Behind a spraying drone's battery, the power electronics need a removable roof that holds two positioning aerials up to the sky. Zero is the centre of the frame's rear cross tube, and heights count from the seam with the tray below. The tray has screw bosses 53 mm aft at ±169 mm and 123 mm aft at ±80 mm; its rim runs at ±165 mm along the sides and 119 mm aft across the back. The aerials, 38 mm across and 30 g each with M3 threads at ±11 mm, stand 22 mm aft at ±128 mm, about 29 mm up, and must be upright although the frame rises 11° toward the tail. The battery's socket, 30 mm long and 64 mm wide with its rear face 14 mm aft, stands about 24 mm above the seam; its contacts and guide pins rise on through the roof, up to 43 mm. The battery's head, 60 mm wide, comes plumb down onto them and reaches 14 mm aft at the roof. Battery leads of 11 mm loop up to 15 mm above the seam. The power board below is potted, but its two copper bars, at 52 V and 2.4 mm apart, are bare on top. Rain, dust and washing jets reach it; 20,000 a year.

The roof carries almost no load, so shape and weather decide it. I mould it in flame-retardant PC-ABS, 2.5 mm thick.

Its top slopes down toward the back by 10.8° against the seam. That nearly cancels the frame's 11°, so both aerials stand upright on the plain surface without separate wedges. The slope also leaves its height where the aerials stand, while its lower part still clears the looping leads.

A slot, open to the front, is 68 mm wide at the seam and widens to about 71 mm in the top. There it stands about 3.5 mm outside the socket's outline at the sides and behind, and clears the battery's head by 5 mm at each side and 3 mm behind. With the battery out, it lets the cover lift straight off with the socket in place.

The slot also lets rain and washing jets in to the bare copper bars, where water can bridge their 2.4 mm. The socket and the battery's head need the slot, so the cover can't keep this water out. I therefore ask the power board's designer for at least 2 mm of silicone over the bars, lugs, nuts and bolt heads. It goes on once the leads are bolted on and before the board is screwed into the tray, while the bolt heads underneath can still be reached. It must be a neutral-cure grade, since the acetic kind attacks copper. Water can then no longer bridge the bars. The silicone lies wholly below the seam, so the cover needs no change for it.

Side walls lean about 3° and the back wall much more, so the part leaves its mould freely. Four ears at the seam take screws from above. Each aerial gets two 3.4 mm screw holes and a 9 mm cable hole, drilled in a jig square to the sloping top.

The part in FreeCAD (millimetres):

```python
"""Tail cover. x runs aft and z up, square to the seam; the rear cross tube's centre is at x = 232, z = 0, and the seam at z = 31."""

import FreeCAD as App
import Part
from FreeCAD import Vector
from math import atan2, degrees, radians, sqrt, tan

SIDES = (-1, 1)
SHELL = 2.5
SEAM = 31
TAIL_TOP = ((275, 0, 56), (19, 0, 100))
TAIL = [TAIL_TOP, ((207, 0, SEAM), (-100, 0, 20)), ((0, 165, SEAM), (0, 100, 5)), ((275, 165, 44), (13, 70, 70)), ((325, 138, SEAM), (70, 70, 5)),
        ((351, 0, SEAM), (100, 0, 50)), ((0, 0, 0), (0, 0, -1))]
TAIL_EARS = [(x, s * y) for x, y in ((285, 169), (355, 80)) for s in SIDES]
RTK_X = 254
RTK_Y = 128
SOCKET_X = 231


def outline(x0, x1, y0, y1, r, z):
    """A rectangular wire at height z with its corners rounded by r."""
    k = r * (1 - sqrt(0.5))
    turns = [
        [Vector(x0, y0 + r, z), Vector(x0 + k, y0 + k, z), Vector(x0 + r, y0, z)],
        [Vector(x1 - r, y0, z), Vector(x1 - k, y0 + k, z), Vector(x1, y0 + r, z)],
        [Vector(x1, y1 - r, z), Vector(x1 - k, y1 - k, z), Vector(x1 - r, y1, z)],
        [Vector(x0 + r, y1, z), Vector(x0 + k, y1 - k, z), Vector(x0, y1 - r, z)],
    ]
    edges = []
    for i, t in enumerate(turns):
        edges.append(Part.LineSegment(turns[i - 1][-1], t[0]).toShape())
        edges.append(Part.Arc(*t).toShape())
    return Part.Wire(edges)


def pad(x0, x1, y0, y1, r, z0, z1, draft):
    """A rounded block from z0 to z1; with draft it narrows toward z1."""
    inset = (z1 - z0) * tan(radians(draft))
    return Part.makeLoft([
        outline(x0, x1, y0, y1, r, z0),
        outline(x0 + inset, x1 - inset, y0 + inset, y1 - inset, r - inset, z1),
    ], True, True)


def faceted(facets, r, inset=0.0):
    """A convex skin with its edges rounded by r, moved inward by inset; each facet is mirrored in y."""
    core = Part.makeBox(1000, 1000, 1000, Vector(-500, -500, -500))
    for (x, y, z), (nx, ny, nz) in facets:
        for s in (SIDES if ny else (1,)):
            n = Vector(nx, s * ny, nz).normalize()
            core = core.cut(Part.makeCylinder(2000, 2000, Vector(x, s * y, z) - n * r, n))
    return core.Solids[0].makeOffsetShape(r - inset, 0.0001, inter=True)


def facing(point, normal):
    """A place on a facet that crosses the middle plane: z along its normal, y across the aircraft."""
    return App.Placement(Vector(*point), App.Rotation(Vector(0, 1, 0), degrees(atan2(normal[0], normal[2]))))


def unit_holes(at, units):
    """Two screw holes and a cable hole for each unit."""
    down = at.Rotation.multVec(Vector(0, 0, -1))
    return [Part.makeCylinder(d / 2, SHELL + 2, at.multVec(Vector(x, y + dy, 1)), down)
            for x, y, k in units for dy, d in ((-k, 3.4), (0, 9), (k, 3.4))]


RTKS = [(RTK_X - TAIL_TOP[0][0], s * RTK_Y, 11) for s in SIDES]
TAIL_HOLES = unit_holes(facing(*TAIL_TOP), RTKS)

cover = faceted(TAIL, 6).common(Part.makeBox(2400, 2400, 200 - SEAM, Vector(-1200, -1200, SEAM)))

ears = [pad(x - 5.2, x + 5.2, y - 5.2, y + 5.2, 2.8, SEAM, SEAM + 3, 1) for x, y in TAIL_EARS]
bores = [Part.makeCylinder(3.9 / 2, 3, Vector(x, y, SEAM)) for x, y in TAIL_EARS]
cover = cover.multiFuse(ears).removeSplitter().cut(bores)

cover = cover.cut(faceted(TAIL, 6, SHELL))
cover = cover.cut(pad(190, SOCKET_X + 17, -34, 34, 3, SEAM, 90, -3))  # the battery's socket stands here
cover = cover.cut(TAIL_HOLES)

result = cover.removeSplitter()
Part.show(result)
```
